Rear skin of a delivery robot, 100 a year, outdoors in sun and rain.

Datum: centre plane, road, middle axle. The outer surface is given. From above, at a height of 258 mm, it is an arc through the points 434 mm aft at the centre and 398 mm aft at 258 mm to each side, with 80 mm corners. Above that it leans in by 1°; below, it tucks under on a 92 mm radius. Side panels begin at 190 mm; a light strip lies above 495 mm; the lower edge is at 195 mm.

Fittings (sideways, with plus to the robot's left, and height):
- ultrasonic sensors, 18 mm: ±50 and ±150, 325
- lamps, 19 mm: ±150, 385
- stop button, 22 mm: 140, 452
- camera lens, 14 mm: 0, 415
- M4 screws with 7 mm heads: ±80, 285 and 415. They seat on bars bonded behind the skin.

The bars carry the panel. Tooling money is short.

It is a large, gently curved skin needed a hundred times a year. An injection mould would never pay, so I thermoform it over a plug. ASA keeps its colour and toughness in the sun, and paint matches it to the body. The curve has no undercut, so it comes off the tool straight backwards.

The wall is 3.5 mm. The bow and the tuck stiffen it, and the bonded bars take the loads.

After forming, it is trimmed square to 378 x 300 mm, which leaves a 1 mm seam to each side panel. The twelve holes are drilled in a jig. Those for sensors, lamps and button stand square to the skin, so that their flanges lie flat: 18.2, 19.2 and 22.3 mm. The lens hole is 14.5 mm. The screw holes are 9 mm, so the heads pass through and clamp the bars without squeezing the plastic.

CAD program (CadQuery, mm):

```python
"""Tail panel."""

import math
import cadquery as cq

SIDES = (-1, 1)  # right, left
WALL = 3.5
GAP = 1
SILL_Z, WAIST_Z = 195, 258
HALF_W = 258
TAIL_Y, TAIL_BOW, TAIL_R, TAIL_SEAM_X = 434, 36, 80, 190  # the tail's bow and seams
LEAN, TUCK_R = 1, 92
STRIP_Z = 495
SONAR_HOLE = 18.2
LENS_HOLE = 14.5
TAIL_BARS_Z, TAIL_SCREW_X, TAIL_SONARS_X, TAIL_SONAR_Z, STOP_AT = (285, 415), 80, (-150, -50, 50, 150), 325, (140, 452)
TAIL_SCREWS = [(s * TAIL_SCREW_X, z) for z in TAIL_BARS_Z for s in SIDES]
LAMP_X, LAMP_Z, LAMP_D = 150, 385, 19

# The tail's arc: its radius and the y of its centre
BOW_R = (HALF_W**2 + TAIL_BOW**2) / (2 * TAIL_BOW)
BOW_Y = TAIL_Y - BOW_R


def polar(r, angle):
    return r * math.cos(math.radians(angle)), r * math.sin(math.radians(angle))


def plan(inset, z):
    """The outline of the body's rear half, inset, at height z."""
    side = HALF_W - inset
    corner_x = HALF_W - TAIL_R
    corner_y = BOW_Y + math.sqrt((BOW_R - TAIL_R) ** 2 - corner_x**2)
    # where the rounded corner runs into the tail's arc
    reach = (BOW_R - inset) / (BOW_R - TAIL_R)
    x, y = corner_x * reach, BOW_Y + (corner_y - BOW_Y) * reach
    return (
        cq.Workplane("XY", origin=(0, 0, z))
        .moveTo(-side, inset)
        .lineTo(side, inset)
        .lineTo(side, corner_y)
        .tangentArcPoint((x, y), relative=False)
        .threePointArc((0, TAIL_Y - inset), (-x, y))
        .tangentArcPoint((-side, corner_y), relative=False)
        .close()
    )


def hull(inset=0.0):
    """The body's rear half as one solid, inset under its skin. It runs on below the sill, where the panels are trimmed."""
    walls = plan(inset, WAIST_Z).extrude(300, taper=LEAN)  # they lean in from the waist
    tuck = [polar(TUCK_R - inset, angle) for angle in range(0, 61, 10)]
    belly = cq.Solid.makeLoft([plan(TUCK_R - out, WAIST_Z - down).val() for out, down in tuck])
    return walls.union(cq.Workplane(obj=belly))


def skin_at(x, z):
    """The place on the tail at that x and z, with its z along the normal."""
    lean = math.radians(LEAN)
    r = BOW_R - (z - WAIST_Z) * math.tan(lean)
    dy = math.sqrt(r**2 - x**2)
    normal = (x / r * math.cos(lean), dy / r * math.cos(lean), math.sin(lean))
    return cq.Plane(origin=(x, BOW_Y + dy, z), normal=normal)


def tail_openings():
    """Place and diameter of each hole in the tail"""
    return [
        *((skin_at(x, TAIL_SONAR_Z), SONAR_HOLE) for x in TAIL_SONARS_X),
        *((skin_at(s * LAMP_X, LAMP_Z), LAMP_D + 0.2) for s in SIDES),
        (skin_at(*STOP_AT), 22.3),
        *(
            (cq.Plane(origin=skin_at(x, z).origin, normal=(0, 1, 0)), LENS_HOLE if x == 0 else 9)
            for x, z in [(0, TAIL_BARS_Z[1]), *TAIL_SCREWS]
        ),
    ]


panel = (
    cq.Workplane("XY", origin=(0, 300, SILL_Z))
    .box(2 * (TAIL_SEAM_X - GAP), 300, STRIP_Z - SILL_Z, centered=(True, False, False))
    .intersect(hull())
    .cut(hull(WALL))
)
for place, d in tail_openings():
    panel = panel.cut(cq.Workplane(place).workplane(offset=2).circle(d / 2).extrude(-8))

result = panel
```
